A small brushed motor in a toy drives an acetal crown wheel through this pinion, at 9,200 rpm and 0.7 mN m in normal running and 2.3 mN m when stalled. Taking the motor's front face as datum, its 2.0 mm knurled steel shaft ends at 9.0 mm, fixed parts round the shaft reach out to 1.6 mm, and the crown wheel's axis crosses at 13.5 mm with a 5.8 mm hub round it. The crown has 32 teeth of module 0.5, which lie 4.75 to 5.7 mm from the datum, with tips 1.88 mm and roots 3.03 mm from the motor's axis; the step should be about 3.5 to 1, the gearbox is greased, and 100,000 pinions are needed yearly.

A step of about 3.5 from 32 teeth gives nine teeth, 32/9 = 3.56. So few teeth have weak roots, so I shift the profile outward by 0.3 module. That leaves 0.8 mm of wall between the bore and the tooth roots; unshifted it would be 0.65 mm. The tips reach a radius of 2.83 mm, 0.2 mm short of the crown's roots.

Nylon is tough enough to be pressed on without a key, and it differs from the acetal crown. The bore is 1.94 mm, a press of 0.06 mm on the knurled shaft.

The crown needs only about 1 mm of tooth width. I make the pinion 5.5 mm long for its grip on the shaft. Flush with the shaft's end it starts at 3.5 mm, clear of the fixed parts. It is a plain straight gear, moulded with a core pin for the bore and parted at one face.

CAD program (FreeCAD, mm):

```python
"""Motor pinion, about z. Its end toward the motor lies on z = 0, which is 3.5 mm from the motor's front face; z rises toward the shaft's end."""

import math

import FreeCAD as App
import Part
from FreeCAD import Vector

PRESSURE_ANGLE = 20
# module, teeth, shift, addendum, thinning
PINION = (0.5, 9, 0.3, 0.85, 0.07)  # on the motor's shaft
PINION_L = 5.5
MOTOR_SHAFT_D = 2
FAR = 100


def polar(radius, degrees):
    return Vector(radius * math.cos(math.radians(degrees)), radius * math.sin(math.radians(degrees)), 0)


def half_tooth(gear, radius):
    """Half the angle that an involute tooth takes at that radius, in radians."""
    module, count, shift, addendum, thinning = gear
    angle, pitch = math.radians(PRESSURE_ANGLE), module * count / 2

    def involute(r):
        lean = math.acos(min(pitch * math.cos(angle) / r, 1))
        return math.tan(lean) - lean

    thick = module * (math.pi / 2 + 2 * shift * math.tan(angle)) - thinning
    return thick / (2 * pitch) + involute(pitch) - involute(radius)


def gear_outline(gear):
    """Involute teeth, one of them on +x."""
    module, count, shift, addendum, thinning = gear
    angle = math.radians(PRESSURE_ANGLE)
    pitch = module * count / 2
    base, tip, root = pitch * math.cos(angle), pitch + module * (addendum + shift), pitch - module * (1.25 - shift)
    half = lambda r: math.degrees(half_tooth(gear, r))
    foot, step = max(base, root), 360 / count
    edges = []
    for k in range(count):
        up, down = [[polar(r, k * step + way * half(r)) for r in (root, foot, (foot + tip) / 2, tip)] for way in (-1, 1)]
        if foot > root:
            edges.append(Part.LineSegment(up[0], up[1]).toShape())
        edges.append(Part.Arc(up[1], up[2], up[3]).toShape())
        edges.append(Part.LineSegment(up[3], down[3]).toShape())
        edges.append(Part.Arc(down[3], down[2], down[1]).toShape())
        if foot > root:
            edges.append(Part.LineSegment(down[1], down[0]).toShape())
        edges.append(Part.LineSegment(down[0], polar(root, (k + 1) * step - half(root))).toShape())
    return Part.Face(Part.Wire(edges))


def teeth(gear, z0, z1):
    return gear_outline(gear).translated(Vector(0, 0, z0)).extrude(Vector(0, 0, z1 - z0))


pinion = teeth(PINION, 0, PINION_L)
pinion = pinion.cut(Part.makeCylinder(MOTOR_SHAFT_D / 2 - 0.03, FAR, Vector(0, 0, -FAR / 2)))

result = pinion
Part.show(result)
```
